Electrical looms cross beneath the steel deck of a vacuum glass lifter, and below them is the pane. We want something that keeps them up and in their lanes. The looms are sheathed, 8 to 9 mm across, and run with their centres 11 mm below the deck's underside. In the busiest place two run side by side, 12 mm apart.

The glass can come within 48 mm of the deck's underside, and a loom must never sag onto it. The load is only the cable's weight and the odd tug. The machine works outdoors and gets dragged about. Make it for 900 a year, and assume that the deck is welded and coated as one piece with whatever you add.

Two 9 mm looms at 12 mm centres are 21 mm across, so a closed slot of 30 × 12 mm takes both with room to thread them through. An open hook would be easier to load but could let a loom drop onto the glass.

The guide is a flat 4 mm plate of S355, laser-cut, standing on edge under the deck. Its straight top edge, 42 mm long, is the weld seam, and the slot's centre lies 11 mm below it. Nothing needs folding.

At least 5 mm of steel stays round the slot. The plate ends 22 mm below the deck, which leaves 26 mm to the glass at its nearest. The two lower corners are rounded to 8 mm, since hands and hoses pass there. Deburring after cutting takes the edge off the slot before the sheaths rub on it.

The part in CadQuery (millimetres):

```python
"""Cable guide. Its origin is the slot's centre, 11 mm below the deck's underside, and Y points up to the deck."""

import cadquery as cq

TUBE_H = 40
TUBE_Z = 90
FRAME_BOTTOM = TUBE_Z - TUBE_H / 2
DECK_T = 8
DECK_Z = FRAME_BOTTOM - DECK_T
GUIDE_W = 42
GUIDE_H = 22
GUIDE_T = 4
LOOM_Z = 51

top = DECK_Z - LOOM_Z
slot = cq.Workplane("XY").slot2D(GUIDE_W - 12, GUIDE_H - 10).extrude(GUIDE_T)
guide = (
    cq.Workplane("XY", origin=(0, top - GUIDE_H, 0))
    .box(GUIDE_W, GUIDE_H, GUIDE_T, centered=(True, False, False))
    .faces("<Y")
    .edges("|Z")
    .fillet(8)
    .cut(slot)
)

result = guide
```
